The handle of a fuse switch can be padlocked in OFF: lifting a flap in the grip pushes this pin back into a keyway in the fixed collar. Radii run from the handle's axis along the grip, heights from the collar's front face.

- Keyway: 3.9 mm wide, 6 mm deep, open outwards from radius 7.2.
- Guide slot in the handle: radius 7.3 to 16.3, 3.8 mm wide on one side of the grip's centreline, tapering by 0.1 mm towards the collar; it ends at height 0.3.
- Flap's heel: 3.6 mm wide, at height 13.1. Its pushing corner starts at radius 4.3 and moves outwards.
- Return spring: 3.6 mm outside, at radius 14.4, 2 mm on the other side of the centreline; its top is at height 11.6.
- At rest the pin is clear of the collar. The thinnest shackle leaves only 2.9 mm of push, and the pin must then hold 21 Nm.
- 20,000 a year.

With the thinnest shackle only 2.6 mm of pin stands in the keyway, and that decides its flat form. At a mean radius of 11.8 mm the side force is 21 / 0.0118 = 1,780 N. Over about 8.7 × 2.6 mm that is 79 MPa; a round pin of 3.6 mm would see 190. Shear at the collar is about 60 MPa, on 30 mm².

Zinc die casting gives pin, head and tongue in one shot. The pin is 8.8 × 3.6 mm under the head and 8.6 × 3.4 at the tip: the 0.5° draft frees it from the die and helps it into the keyway. It ends 0.3 mm short of the collar at rest.

The head is 1.5 mm thick and 7.2 mm wide, twice the pin, so that half of it overhangs the spring. A 3.6 mm wide tongue reaches 3.1 mm further in, under the corner of the heel where its push begins.

CAD program (OpenSCAD, mm):

```openscad
// Lock pin. A flat pin, so that it bears on the collar's whole width; its spring stands beside it.
// The handle's axis is the Y axis and the grip runs along +X. The collar's front face lies at y = -108.5, and heights run from it towards -Y.

$fn = 96;

DRAFT = 0.5;
HANDLE_REAR = 108.8;
HANDLE_FRONT = 129;
FLAP_PIVOT_X = 11.5;
FLAP_PIVOT_DEEP = 5;
FLAP_W = 7.2;
FLAP_PIVOT = HANDLE_FRONT - FLAP_PIVOT_DEEP;
FLAP_WEB = 3.6;
HEEL_LONG = 7.2;
HEEL_DEEP = 2.4;
LOCK_ENDS = [7.4, 16.2];
LOCK_SIDES = [0, 3.6];
LOCK_HEAD_T = 1.5;
LOCK_TOP = FLAP_PIVOT - HEEL_DEEP;

module rect(u0, u1, v0, v1) {
    translate([u0, v0])
        square([u1 - u0, v1 - v0]);
}

// Extrudes a rectangle down from z = 0; it narrows on the way by the draft.
module drafted_bar(ends, sides, length) {
    size = [ends[1] - ends[0], sides[1] - sides[0]];
    inset = length * tan(DRAFT);
    translate([(ends[0] + ends[1]) / 2, (sides[0] + sides[1]) / 2, 0])
        mirror([0, 0, 1])
            linear_extrude(height = length,
                           scale = [1 - 2 * inset / size[0], 1 - 2 * inset / size[1]])
                square(size, center = true);
}

rotate([90, 0, 0])
    translate([0, 0, LOCK_TOP - LOCK_HEAD_T])
        union() {
            linear_extrude(height = LOCK_HEAD_T) {
                rect(LOCK_ENDS[0], LOCK_ENDS[1], -FLAP_W / 2, FLAP_W / 2);
                rect(FLAP_PIVOT_X - HEEL_LONG - 0.05, LOCK_ENDS[1], -FLAP_WEB / 2, FLAP_WEB / 2);
            }
            drafted_bar(LOCK_ENDS, LOCK_SIDES, LOCK_TOP - LOCK_HEAD_T - HANDLE_REAR);
        }
```
